A drone's lift-off lid is held shut at its tail by this part, which sits inside the lid, must snap shut when the lid is pressed down, and must open by a thumb from outside, in rain and without tools. Taking the aft edge of a slot in the fixed aluminium rim plate as datum, with heights from the plate's underside, the slot runs 7.5 mm forward and is 28 mm wide, the plate is 1.5 mm thick, the lid's tail wall stands about 17 mm aft, and an opening of 30 x 5 mm in that wall is centred 7 mm up; a spring post begins 10 mm forward. Along the foot of the lid's wall a sponge gasket 5 mm wide lies on the plate, its top 4.5 mm up. The spring lifts the lid with 8 N, and 240 catches are needed a year.

Hook, spring and button can be one piece if the material bends, and 240 a year don't pay for a mould, so I sinter it in PA12.

A bow 1.8 mm thick and 8 mm high spans 116 mm between two pads, which are shaped to the lid's wall and bonded there. In its middle sit the button and a 24 mm wide hook that reaches 2 mm under the plate. A 25° ramp pushes the hook aside when the lid is pressed down.

The button stands 2.6 mm proud, so the hook is free before the button is flush. It has 0.3 mm of room above and below and 0.6 mm at each end. Each free side of the bow is 43.6 mm long, so 2 mm of travel strains it by 3 x 2 x 1.8 / 43.6² = 0.6 %, which nylon repeats easily. I estimate 12 N on the button, with friction; that is to be tested.

The part in build123d (millimetres):

```python
"""Lid catch. The origin is the drone's middle, with x toward the nose and z up; the slot's aft edge lies at x = -132.3, the rim plate's underside at z = 51."""

import functools
import math
from build123d import *

HULL_A = 158
FULL_X = 3.1
FULL_Y = 2.7
SEAM_Z = 46
LIP_Z = 51
LID_T, SEAM_GAP, LID_GLUE = 1.2, 0.3, 0.1
LID_ROWS = [(SEAM_Z + SEAM_GAP, 154, 194), (60, 150, 188), (74, 141, 177), (86, 129, 162), (96, 114, 143), (104, 96, 120),
            (110, 76, 95), (114, 54, 68), (116.4, 31, 39), (117.3, 14, 18), (117.5, 3, 4)]  # height, half length, half width
SLOT_Z, SLOT_W, SLOT_H = 58, 30, 5  # the catch's button shows in this slot at the tail
HOOK_W = 24
HOOK_L = 2.3
HOOK_LAND = 0.8
HOOK_RAMP = 25
CATCH_X, CATCH_T, BOW_T, BOW_H, BOW_Y, CATCH_PAD = -132, 3, 1.8, 8, 58, (14, 56.5, 68)  # the pads' width, bottom and top
BUTTON_PLAY, BUTTON_PROUD = 0.6, 2.6  # the hook is free before the button is flush
MIN, MAX, MID = Align.MIN, Align.MAX, Align.CENTER


def polar(r, angle):
    return r * math.cos(math.radians(angle)), r * math.sin(math.radians(angle))


def plan(a, b, z=0):
    """The hull's plan at height z: flat at nose and tail, fuller at the sides."""
    points = []
    for k in range(32):
        c, s = polar(1, 180 + k * 360 / 32)
        near, far = 0.5, 1.5
        for _ in range(40):
            r = (near + far) / 2
            near, far = (r, far) if abs(r * c) ** FULL_X + abs(r * s) ** FULL_Y < 1 else (near, r)
        points.append(Vector(a * r * c, b * r * s, z))
    return Face(Wire([Edge.make_spline(points, periodic=True, parameters=list(range(33)))]))


@functools.cache
def lid_body(wall):
    """The lid's outside; with a wall, the room under it."""
    rows = []
    for k, (z, a, b) in enumerate(LID_ROWS):
        (z0, a0, b0), (z1, a1, b1) = LID_ROWS[max(k - 1, 0)], LID_ROWS[min(k + 1, len(LID_ROWS) - 1)]
        slope = math.atan2((a0 - a1 + b0 - b1) / 2, z1 - z0)
        rows.append((a - wall * math.cos(slope), b - wall * math.cos(slope), z - wall * math.sin(slope)))
    with BuildPart() as dome:
        loft([plan(*row) for row in rows])
    return dome.part


def hook(x, thick, top, play=0):
    """Section of a leaf that hangs from top with its aft face at x, and of its barb."""
    face = LIP_Z - play
    foot = face - HOOK_LAND - HOOK_L / math.tan(math.radians(HOOK_RAMP))
    return [(x, top), (x, face), (x - HOOK_L, face), (x - HOOK_L, face - HOOK_LAND), (x, foot), (x + thick, foot), (x + thick, top)]


# A bow, bonded in the lid's tail at both ends, carries the button and a hook; about 12 N on the button free it
width, bottom, top = CATCH_PAD
with BuildPart() as button:
    with BuildSketch(Plane.YZ.offset(CATCH_X)):
        with Locations((0, SLOT_Z)):
            SlotOverall(SLOT_W - 2 * BUTTON_PLAY, SLOT_H - BUTTON_PLAY)
    extrude(amount=-HULL_A - CATCH_X)
    add(Pos(-BUTTON_PROUD, 0) * lid_body(0), mode=Mode.INTERSECT)
with BuildPart() as catch:
    with Locations(*[(CATCH_X + BOW_T, s * (BOW_Y + width / 2), bottom) for s in (1, -1)]):
        Box(HULL_A + CATCH_X, width, top - bottom, align=(MAX, MID, MIN))
    with Locations((CATCH_X, 0, SLOT_Z)):
        Box(BOW_T, 2 * (BOW_Y + width), BOW_H, align=(MIN, MID, MID))
    add(lid_body(LID_T + LID_GLUE), mode=Mode.INTERSECT)
    with BuildSketch(Plane.XZ):
        Polygon(*hook(CATCH_X, CATCH_T, SLOT_Z + BOW_H / 2), align=None)
    extrude(amount=HOOK_W / 2, both=True)
    add(button.part)

result = catch.part
```
